Please design the press-on lid for a honey pail. It keeps dust and damp out while the honey stands, and it is pressed on and peeled off by hand many times.

Take the top of the pail's rim as zero, and measure radii from the axis. The mouth's radius is 108.2 mm at the rim and shrinks by 2.5° going down. Outside, the rim has a bead of radius 111.6 mm, which ends 2.4 mm down and runs back at 45° to a neck of 109.7 mm. A ledge of radius 116.5 mm lies 19.7 mm down at its edge; the lid's edge should stay inside it, so that fingers can't lift it there.

At one place a break-off shelf, 40 mm wide and reaching radius 124 mm, lies 20 mm down. Whatever the user peels by must sit over it and be no larger. The lid is washed at 50 °C and touches food. We need 30,000 a year, cheaply.

The lid has to stretch over the bead and spring back, so it is polypropylene, injection moulded 1.3 mm thick in one piece.

The deck is sunk 10 mm, and its wall plugs the mouth with 0.25 mm of interference a side at its foot. That closes the gap without a gasket, which saves a part, though the lid isn't liquid-tight.

Outside, the skirt drops over the rim. A snap bead 0.4 mm deep catches under the pail's bead; passing it stretches the skirt by only 0.4 / 111.6 = 0.4%. Its 45° flank lets the lid peel off, and lets it strip off the mould's core without moving parts.

The skirt steps outward to a lip of radius 115.4 mm, about 1 mm inside the ledge, and ends 15.2 mm below the rim. The lift tab grows from this lip. It is 1.8 mm thick and reaches 124 mm, so the shelf covers its underside.

The model, in CadQuery:

```python
"""Lid. z = 0 where it lies on the pail's rim."""

from math import radians, tan
import cadquery as cq

RIM_Z, MOUTH_R, NECK_DRAFT = 234.7, 108.2, 2.5  # under the lid
BEAD_R = 111.6
BEAD_H = 2.4
TAB_W = 40
TAB_REACH = 124
LID_T = 1.3
LID_R, LID_STEP_R, LID_LIP_R = 113, 114.2, 115.4
LID_STEP, LID_H = 8, 16.5  # down from its top
DECK_DEEP, WELL_R, WELL_RUN = 10, 18, 10  # sunken deck whose wall plugs the mouth, with a well at its middle
BARB, PLUG_GRIP = 0.4, 0.25  # snap bead with a 45 degree flank, and the interference a side at the foot of the sealing plug
LIFT_TURN, LIFT_T = 45, 1.8  # the lift tab points to a corner of the mould


def slope(angle):
    return tan(radians(angle))


def mouth_r(z):
    return MOUTH_R - (RIM_Z - z) * slope(NECK_DRAFT)


def tab_outline():
    """The lift tab from above; the pail's break-off shelf has the same outline."""
    return (
        cq.Sketch()
        .push([(0, (TAB_REACH + MOUTH_R) / 2)])
        .trapezoid(TAB_W, TAB_REACH - MOUTH_R, 87)
        .reset()
        .vertices(">Y")
        .fillet(6)
        .reset()
    )


step, lip, deck = LID_T - LID_STEP, LID_T - LID_H, -DECK_DEEP
plug, catch = mouth_r(RIM_Z + deck) + PLUG_GRIP, -BEAD_H

# underside from the middle out: well, deck, plug, channel, snap bead, lip; then back over the top
profile = (
    cq.Sketch()
    .polygon([
        (0, lip), (WELL_R, lip), (WELL_R + WELL_RUN, deck), (plug, deck), (MOUTH_R, 0),
        (BEAD_R + 0.05, 0), (BEAD_R + 0.1, catch + 0.05), (BEAD_R - BARB, catch - BARB - 0.05), (BEAD_R - BARB, catch - 1.1),
        (LID_STEP_R - LID_T, step - 0.6), (LID_STEP_R - LID_T + 0.2, lip), (LID_LIP_R, lip), (LID_LIP_R - 0.05, lip + LID_T),
        (LID_STEP_R + 0.15, lip + LID_T + 0.4), (LID_STEP_R, step), (LID_R + 0.15, step + 0.7), (LID_R, LID_T),
        (plug - LID_T + 0.35, LID_T), (plug - LID_T, deck + LID_T), (WELL_R + WELL_RUN - 0.3, deck + LID_T),
        (WELL_R - 0.3, lip + LID_T), (0, lip + LID_T), (0, lip),
    ])
    .vertices(">Y")
    .fillet(1.2)
    .reset()
    .vertices(cq.selectors.NearestToPointSelector((plug, deck, 0)))
    .fillet(1.2)
    .reset()
)
lid = cq.Workplane("XZ").placeSketch(profile).revolve(360, (0, 0, 0), (0, 1, 0))

# lift tab
lift_tab = (
    cq.Workplane("XY", origin=(0, 0, lip))
    .placeSketch(tab_outline())
    .extrude(LIFT_T)
    .cut(cq.Workplane("XY", origin=(0, 0, lip)).circle(LID_STEP_R - LID_T / 2).extrude(LIFT_T))
    .rotate((0, 0, 0), (0, 0, 1), LIFT_TURN)
)

result = lid.union(lift_tab)
```
